In a toy robot's battery bay, join the plus pole of one AA cell to the minus pole of its neighbour. Each robot has two such joints: 120,000 pieces a year.

The piece goes into a slot in the plastic wall, open at the bottom and closed at the top. The slot is 0.45 mm deep, 15 mm high to where the battery door closes it, and 27.2 mm wide at the top; its depth and width both grow by about 0.3 mm toward its mouth. Its front covers the outer 1.2 mm on each side and, over the top 3.6 mm, a strip 6 mm wide in line with each cell, where a ledge stops a knocked cell.

The cells lie 14.7 mm apart, with their axes 7.4 mm below the slot's top. They are 49.2 to 50.5 mm long, and the backs of the slots at their two ends are 56.4 mm apart. The plus pole is about 5 mm across.

Press every cell with at least 2 N and carry 1.1 A. It must stay put when the cells are changed, with no screw or glue.

One strip can be conductor, spring and its own fixing. It is stamped from 0.3 mm spring steel and nickel plated for a sound contact.

The frame is 26.8 mm wide at its top and foot, about 27.3 between them, and slides up the slot. Near its foot two barbs make it 27.7 mm across; they bite about 0.1 mm into each side and hold it.

Two tongues are cut free at the cells' pitch and bent out of the frame. They stand at 22 degrees with a cell in place, and about 10 degrees further out without one. Each is 7.6 mm long beyond its bend and tapers from 4 to 2 mm, which spreads the bending along it. The tip meets the cell about 2 mm above its axis, still on the plus pole.

I expect 3 N on the shortest cell and 5.5 N on the longest, to be tested. At the root, 5.5 N x 7.6 mm on a section of 4 x 0.3 mm gives 700 MPa, which spring-hard 301 carries. The strip under each tongue is only 2 mm high, so that the frame flexes too and softens the spring.

The model, in FreeCAD:

```python
"""Bridge contact. The origin is the middle of its foot, on the frame's back; the slot's top lies at y = 14.8, and the tongues lean toward +z."""

import math
import FreeCAD as App
import Part
from FreeCAD import Vector

CELL_PITCH = 14.7
BAY_ROOF = 21.4
CONTACT_THICK = 0.3
CONTACT_WIDTH = 12.4
CONTACT_BOTTOM = 6.6
TONGUE_WIDTH, TONGUE_TIP, TONGUE_ROOT, TONGUE_LENGTH, TONGUE_ANGLE, TONGUE_RADIUS, TONGUE_GAP = 4, 2, 2, 7.6, 22, 1.2, 2
CONTACT_HEIGHT, TAG_WIDTH, TAG_HEIGHT, CONTACT_PLAY, BARB = BAY_ROOF - CONTACT_BOTTOM, 3, 4.2, 0.15, 0.28
TAG_HOLE = 1.2
TAG_HOLE_AT = CONTACT_HEIGHT + TAG_HEIGHT - 1.3


def polygon(points):
    return Part.Face(Part.makePolygon([Vector(x, y, 0) for x, y in points + points[:1]]))


LEFT = Vector(1, 0, 0)


def tongue_spots(cells):
    return [(k - (cells - 1) / 2) * CELL_PITCH for k in range(cells)]


TONGUE_ALLOWANCE = math.radians(TONGUE_ANGLE) * (TONGUE_RADIUS + CONTACT_THICK / 2)


def contact_outline(cells):
    """The blank: x across, y up the slot. Its edges follow the sides of the slot, into which two barbs bite; a contact for a single cell would also have a solder tag."""
    half = (CONTACT_WIDTH + (cells - 1) * CELL_PITCH) / 2
    edge = half - CONTACT_PLAY
    right = [(edge, 0), (edge, 2), (half + BARB, 2.6), (half + 0.15, 4.2), (half + 0.1, CONTACT_HEIGHT - 3), (edge, CONTACT_HEIGHT)]
    if cells == 1:
        right += [(TAG_WIDTH / 2, CONTACT_HEIGHT), (TAG_WIDTH / 2, CONTACT_HEIGHT + TAG_HEIGHT)]
    return right + [(-x, y) for x, y in right[::-1]]


def tongue_edge(gap=0.0):
    """The right edge of the flat tongue, which tapers beyond its bend, or of the window round it."""
    bent = TONGUE_ROOT + TONGUE_ALLOWANCE
    return [(TONGUE_WIDTH / 2 + gap, TONGUE_ROOT), (TONGUE_WIDTH / 2 + gap, bent), (TONGUE_TIP / 2 + gap, bent + TONGUE_LENGTH + gap)]


cells = 2
thick = Vector(0, 0, CONTACT_THICK)

centre, a = Vector(-TONGUE_WIDTH / 2, TONGUE_ROOT, CONTACT_THICK + TONGUE_RADIUS), math.radians(TONGUE_ANGLE)
inner, outer = [[centre + Vector(0, r * math.sin(t), -r * math.cos(t)) for t in (0, a / 2, a)] for r in (TONGUE_RADIUS, TONGUE_RADIUS + CONTACT_THICK)]
bend = Part.Face(Part.Wire([
    Part.Arc(inner[0], inner[1], inner[2]).toShape(),
    Part.makeLine(inner[2], outer[2]),
    Part.Arc(outer[2], outer[1], outer[0]).toShape(),
    Part.makeLine(outer[0], inner[0]),
])).extrude(Vector(TONGUE_WIDTH, 0, 0))

taper = polygon([(-TONGUE_WIDTH / 2, 0), (TONGUE_WIDTH / 2, 0), (TONGUE_TIP / 2, TONGUE_LENGTH), (-TONGUE_TIP / 2, TONGUE_LENGTH)])
blade = taper.extrude(thick)
blade.Placement = App.Placement(Vector(0, outer[2].y, outer[2].z), App.Rotation(LEFT, TONGUE_ANGLE))

window = tongue_edge(TONGUE_GAP)
opening = polygon(window + [(-x, y) for x, y in window[::-1]]).extrude(thick)
spots = [Vector(x, 0, 0) for x in tongue_spots(cells)]

part = polygon(contact_outline(cells)).extrude(thick)
for spot in spots:
    part = part.cut(opening.translated(spot))
if cells == 1:
    part = part.cut(Part.makeCylinder(TAG_HOLE / 2, CONTACT_THICK, Vector(0, TAG_HOLE_AT, 0)))
part = part.multiFuse([shape.translated(spot) for spot in spots for shape in (bend, blade)])

result = part.removeSplitter()
Part.show(result)
```
